Under the front light of a small research vehicle there is a bare step in the black plastic nose. Design a ribbed trim piece, in light grey, that fills it.

The step's floor is 124 mm wide, between two cheeks, and 22 mm deep from the upright wall behind it to its front edge. The light's underside is 22.5 mm above the floor and must stay free. The trim should fall away toward the front, so that the light shines over it.

It carries no load beyond vibration and a wash with a sponge. Rain and sun reach it. No screw may show, and the nose offers no holes here. Quantity: 100 a year.

Nothing loads this piece, so its form decides. Fine grooves in a tapered, hollow wedge suit printing in nylon powder, and 100 a year do not call for a mould. The PA12 is dyed grey.

The wedge is 116 mm wide at the back, which leaves 4 mm to each cheek, and narrows to 100 at the front. It is 19 mm high, 3.5 under the light, and slopes down to 4 mm at the front edge.

Seventeen grooves, 1.2 mm wide at a pitch of 6, run down the slope. They are about 1.5 mm deep in a face some 5 mm thick, so at least 3 mm remains behind them.

The underside is hollowed out over 96 mm. The flat rim round the hollow and the 3 mm back wall give faces for glue, so no screw is needed.

The part in build123d (millimetres):

```python
"""Grille. X points forward and Z up, from the vehicle's origin: the step's floor lies at z = 240, the wall behind it at x = LIGHT_X, and y = 0 is midway between the cheeks."""

from build123d import *

CUT = Mode.SUBTRACT
LIGHT_X = 316


def outline(corners):
    """A flat face through corners (x, y, z); a fourth number rounds that corner."""
    face = Face(Wire.make_polygon([c[:3] for c in corners]))
    for radius in {c[3] for c in corners if len(c) > 3}:
        spots = [Vector(c[:3]) for c in corners if c[3:] == (radius,)]
        face = face.fillet_2d(radius, [v for v in face.vertices() if any((Vector(v) - p).length < 1e-4 for p in spots)])
    return face


def drawn(plane, corners):
    """Corners (u, v) or (u, v, radius) of a sketch on a plane, in space."""
    return [(*plane.from_local_coords(c[:2]), *c[2:]) for c in corners]


def both(half, axis=1):
    """A symmetric outline from its one half."""
    return [*half, *[tuple(-v if i == axis else v for i, v in enumerate(c)) for c in reversed(half)]]


def slab(plane, corners, amount, mode=Mode.ADD, **words):
    extrude(outline(drawn(plane, corners)), amount, dir=plane.z_dir, mode=mode, **words)


def along_y(y):
    """A sketch plane along the vehicle: u is x, v is z; it extrudes toward -y."""
    return Plane.XZ.offset(-y)


def level(z):
    return Plane.XY.offset(z)


with BuildPart() as grille:
    slab(along_y(58), [(LIGHT_X, 240), (338, 240), (338, 244), (LIGHT_X + 6, 259), (LIGHT_X, 259)], 116)
    for k in range(-8, 9):
        slab(along_y(6 * k + 0.6), [(337, 243), (340, 244), (LIGHT_X + 6, 261), (LIGHT_X + 4, 258.7)], 1.2, CUT)
    slab(level(240), both([(LIGHT_X, 58), (LIGHT_X + 6, 58), (338, 50)]), 20, Mode.INTERSECT)
    slab(along_y(48), [(LIGHT_X + 3, 240), (333, 240), (333, 242), (LIGHT_X + 3, 254)], 96, CUT)

result = grille.part
```
